- Shares oil from one pump between two valve stacks, each driving a double-acting cylinder. 0.4 l/min at 40 bar, with relief at 50.
- Datum: centre of the mounting face; z is up.
- Stacks stand on top at x = ±24, each 30 x 34. Each has four 3 mm ports 7 from its centre: pressure and return along y, the two cylinder lines along x. Four M3 screws at ±11, ±13. The stack brings its own O-rings.
- Pump hoses come down between the stacks into M5 fittings.
- Four cylinder hoses leave on the -y side by M5 banjos with 8 mm heads.
- The outermost line of each stack carries the load; an M5 pressure sensor reads it from the +y side.
- Below: a 3 mm tray with holes for M4 screws at x ±24, y ±15.5.
- 50 a year.

Every passage can be a straight drilling, so this is a plain 80 x 40 x 30 block of 6061, drilled from five sides. At 50 a year a casting would only add tooling.

Two 7 mm galleries run lengthwise at z 7.5, one for pressure and one for return, directly below the ports they feed. They start from one end, where M8 x 1 plugs close them, and stop inside the block.

The cylinder lines lie higher, at z 17, which leaves 3.9 between them and the galleries. They leave at x = ±17 and ±31, so the banjos have 14 mm each. The two outermost are drilled right through, and the sensors screw into their far ends without any extra passage.

The thinnest wall between oil passages is 3.4 mm, ample for 50 bar. In the 3 mm ports 0.4 l/min moves at 0.9 m/s. M3 threads from above and M4 from below end clear of the bores.

The model, in CadQuery:

```python
"""Manifold. Pressure and return galleries run lengthwise under both valves; each valve's two outlets leave at the side"""

import cadquery as cq

MANIFOLD_L = 80
MANIFOLD_W = 40
MANIFOLD_H = 30
STATIONS, PORT_PITCH, PORT_D, GALLERY_Z, GALLERY_L, OUTLET_Z = (-24, 24), 7, 3, 7.5, 67, 17
VALVE_SCREWS = [(s + x, y) for s in STATIONS for x in (-11, 11) for y in (-13, 13)]
OUTLETS = [s + x for s in STATIONS for x in (-PORT_PITCH, PORT_PITCH)]
SENSED_OUTLETS = (OUTLETS[0], OUTLETS[-1])
MANIFOLD_SCREWS = [(x, y) for x in STATIONS for y in (-15.5, 15.5)]
GALLERY_TAP = 10
PORT_TAP = 7
OUTLET_L = MANIFOLD_W / 2 + 2
PITCH = {3: 0.5, 4: 0.7, 5: 0.8, 6: 1, 8: 1, 10: 1.5, 12: 1}  # M8 and M12 are fine threads; the gallery plugs take M8 x 1
TAP_DEPTH = {3: 7, 4: 8.5, 5: 9.5, 6: 10}  # where nothing else is said

# The faces that are drilled, each with its normal outwards
LEFT = cq.Workplane("ZY", origin=(-MANIFOLD_L / 2, 0, 0))  # local (z, y)
FRONT = cq.Workplane("XZ", origin=(0, -MANIFOLD_W / 2, 0))  # local (x, z)
BACK = cq.Workplane("ZX", origin=(0, MANIFOLD_W / 2, 0))  # local (z, x)
TOP = cq.Workplane("XY", origin=(0, 0, MANIFOLD_H))  # local (x, y)
BOTTOM = cq.Workplane("YX")  # local (y, x)


def tapped(body, face, points, size, depth=None, drill=None):
    """Blind tapped holes at points of a face, drilled two pitches deeper than their thread where no drill depth is given."""
    depth = depth or TAP_DEPTH[size]
    drill = drill or depth + 2 * PITCH[size]
    return (
        body.copyWorkplane(face)
        .pushPoints(points)
        .hole(size - PITCH[size], drill)
        .pushPoints(points)
        .hole(size, depth)
    )


def blind(body, face, points, diameter, depth):
    return body.copyWorkplane(face).pushPoints(points).hole(diameter, depth)


block = cq.Workplane("XY").box(MANIFOLD_L, MANIFOLD_W, MANIFOLD_H, centered=(True, True, False))

galleries = [(GALLERY_Z, y) for y in (-PORT_PITCH, PORT_PITCH)]
block = tapped(block, LEFT, galleries, 8, GALLERY_TAP, GALLERY_L)

valve_ports = [(x, y) for x in STATIONS for y in (-PORT_PITCH, PORT_PITCH)]
block = blind(block, TOP, valve_ports, PORT_D, MANIFOLD_H - GALLERY_Z)

supply_ports = [(0, y) for y in (-PORT_PITCH, PORT_PITCH)]
block = tapped(block, TOP, supply_ports, 5, PORT_TAP, MANIFOLD_H - GALLERY_Z)

for x in OUTLETS:
    length = MANIFOLD_W if x in SENSED_OUTLETS else OUTLET_L
    block = tapped(block, FRONT, [(x, OUTLET_Z)], 5, PORT_TAP, length)
block = blind(block, BACK, [(OUTLET_Z, x) for x in SENSED_OUTLETS], 5, PORT_TAP)
block = blind(block, TOP, [(x, 0) for x in OUTLETS], PORT_D, MANIFOLD_H - OUTLET_Z)

block = tapped(block, TOP, VALVE_SCREWS, 3)
block = tapped(block, BOTTOM, [(y, x) for x, y in MANIFOLD_SCREWS], 4)

result = block
```
